Turntable for a robot's laser scanner, belt-driven at 300 rpm. Heights are from the lower face of its bearing; y points the way the lenses look.

- Bearing 6804: 20 x 32 x 7, inner ring 23.8 outside.
- A fixed tube, 13.7 across, stands in the axis up to 12.9. Light passes through it.
- Belt: round, 2 mm, at height 4.1. The motor turns at up to 1,800 rpm, with a belt radius of 6.5.
- Fixed coil: 53 across, up to 3. The turning coil, 52 x 39 x 3, must hang 1.5 above it; its wires rise at (0,-23).
- Laser module, 14 g: two 2.2 screws at (±10,-3), seat at 15.3.
- Hood, 60 across: foot at 9.3; screws at (±18,-14), seat at 24.7.
- Fixed parts begin at radius 32.
- Yearly need: 200,000.

The turntable joins bearing, belt, coil and optics, so moulding it in one piece keeps them on one axis. PC-ABS is stiff enough for a 14 g module and holds its shape.

A hollow hub presses into the bearing. It is 20.09 across over the last 2.9 mm and slimmer below, so it starts easily. A shoulder 22.8 across rests on the inner ring only. The bore of about 16 clears the fixed tube by over 1 mm.

The plate is 1.8 thick. Its underside, at 7.5, sets the turning coil at the right gap. The rim reaches radius 31.2, 0.8 short of the fixed parts. With the belt at 30.4 the ratio is 4.7, so the motor could give 385 rpm and has speed to spare. The groove needs side slides in the mould. Behind it about 1.75 of wall remains, close to the plate's thickness. Above it, though, a rim of full width would be a solid ring 3.6 wide and 4 high, twice the plate's thickness, which is likely to sink and may pull the pulley out of round. So the rim is cut back to radius 30 from height 6.4 up: that leaves it 2.4 wide there, with a 1 mm flange over the belt and room for the hood's whole foot.

Four posts, two 6 and two 15.4 high, carry module and hood. A 3.2 hole passes the coil's wires.

The part in FreeCAD (millimetres):

```python
"""Lidar platter. z = 0 is the floor under the robot, 64.5 below the bearing's lower face."""

import math
import FreeCAD as App
import Part
from FreeCAD import Vector

THIN = 2.0
RIB = 1.6
DRAFT = 0.6
SMALL_BOSS = 4.8
SMALL_PILOT = 1.75
GRIP = 0.09
LEAD_IN, SEAT = 0.3, 2.9  # chamfer at a bore's mouth; length that a bearing's or pin's seat goes without draft
BEARING_6804 = (20, 32, 7, 23.8)
LIDAR_Z = 62.5
BELT_Z = 68.6
BELT_D = 2
PLATTER_Z = 72
PULLEY_R = (30.4, 6.5)
HOOD_R = 30
HOOD_TOP = 90.8
HOOD_SCREWS = [(-18, -14), (18, -14)]
OPTIC_SCREWS = [(-10, -3), (10, -3)]
COIL_LEAD = 23


def pad(d, z0, z1, x, y):
    """A drafted round boss that has its size at z0 and narrows toward z1."""
    height = z1 - z0
    return Part.makeCone(d / 2, d / 2 - height * math.tan(math.radians(DRAFT)), height, Vector(x, y, z0))


def turned(points):
    """A profile of (radius, z), revolved about the upright axis."""
    corners = [Vector(x, 0, z) for x, z in points]
    face = Part.Face(Part.makePolygon(corners + corners[:1]))
    return face.revolve(Vector(0, 0, 0), Vector(0, 0, 1), 360)


def cored(d, mouth, floor, x, y):
    """A drafted hole with a lead-in. A screw's pilot has its size near the mouth."""
    slope = math.tan(math.radians(DRAFT))
    wide = d / 2 + slope * SEAT
    end = wide - slope * (mouth - floor - LEAD_IN)
    hole = turned([(0, mouth), (wide + LEAD_IN, mouth), (wide, mouth - LEAD_IN), (end, floor), (0, floor)])
    return hole.translated(Vector(x, y, 0))


LIDAR_TOP, PLATTER_TOP = LIDAR_Z + THIN, PLATTER_Z + 1.8


def belt_groove(r):
    """A ring with a round floor and flanks that open outward."""
    xa, ra = r + 0.05 * BELT_D, 0.55 * BELT_D
    xb, rb = r + 3, 0.8 * BELT_D
    lean = math.asin((rb - ra) / (xb - xa))
    s, c = math.sin(lean), math.cos(lean)
    low_in = Vector(xa - ra * s, 0, BELT_Z - ra * c)
    high_in = Vector(xa - ra * s, 0, BELT_Z + ra * c)
    low_out = Vector(xb - rb * s, 0, BELT_Z - rb * c)
    high_out = Vector(xb - rb * s, 0, BELT_Z + rb * c)
    wire = Part.Wire([
        Part.Arc(high_in, Vector(xa - ra, 0, BELT_Z), low_in).toShape(),
        Part.LineSegment(low_in, low_out).toShape(),
        Part.LineSegment(low_out, high_out).toShape(),
        Part.LineSegment(high_out, high_in).toShape(),
    ])
    return Part.Face(wire).revolve(Vector(0, 0, 0), Vector(0, 0, 1), 360)


def make_lidar_platter():
    inside, _, width, ring = BEARING_6804
    r = (inside + GRIP) / 2
    rim, foot, seat = PULLEY_R[0] + 0.8, BELT_Z - 2.2, LIDAR_TOP + width
    step = BELT_Z + 2.3  # top of the belt's upper flange; above it the rim is only as wide as the hood, lest it sink
    platter = turned([
        (r - 1.9, LIDAR_TOP), (r - 0.4, LIDAR_TOP), (r - 0.09, LIDAR_TOP + 0.5), (r, seat - SEAT), (r, seat),
        (ring / 2 - 0.5, seat), (ring / 2 - 0.3, PLATTER_Z), (rim - 3.6, PLATTER_Z), (rim - 3.5, foot),
        (rim, foot), (rim, step), (HOOD_R, step), (HOOD_R, PLATTER_TOP), (r - 2, PLATTER_TOP),
    ])
    platter = platter.cut(belt_groove(PULLEY_R[0]))
    # way for the pick-up coil's wires
    platter = platter.cut(Part.makeCylinder(3.2 / 2, PLATTER_TOP - PLATTER_Z, Vector(0, -COIL_LEAD, PLATTER_Z)))
    for points, top in ((HOOD_SCREWS, HOOD_TOP - RIB), (OPTIC_SCREWS, PLATTER_TOP + 6)):
        for x, y in points:
            platter = platter.fuse(pad(SMALL_BOSS, PLATTER_TOP, top, x, y))
            platter = platter.cut(cored(SMALL_PILOT, top, PLATTER_TOP - 0.5, x, y))
    return platter


result = make_lidar_platter()
Part.show(result)
```
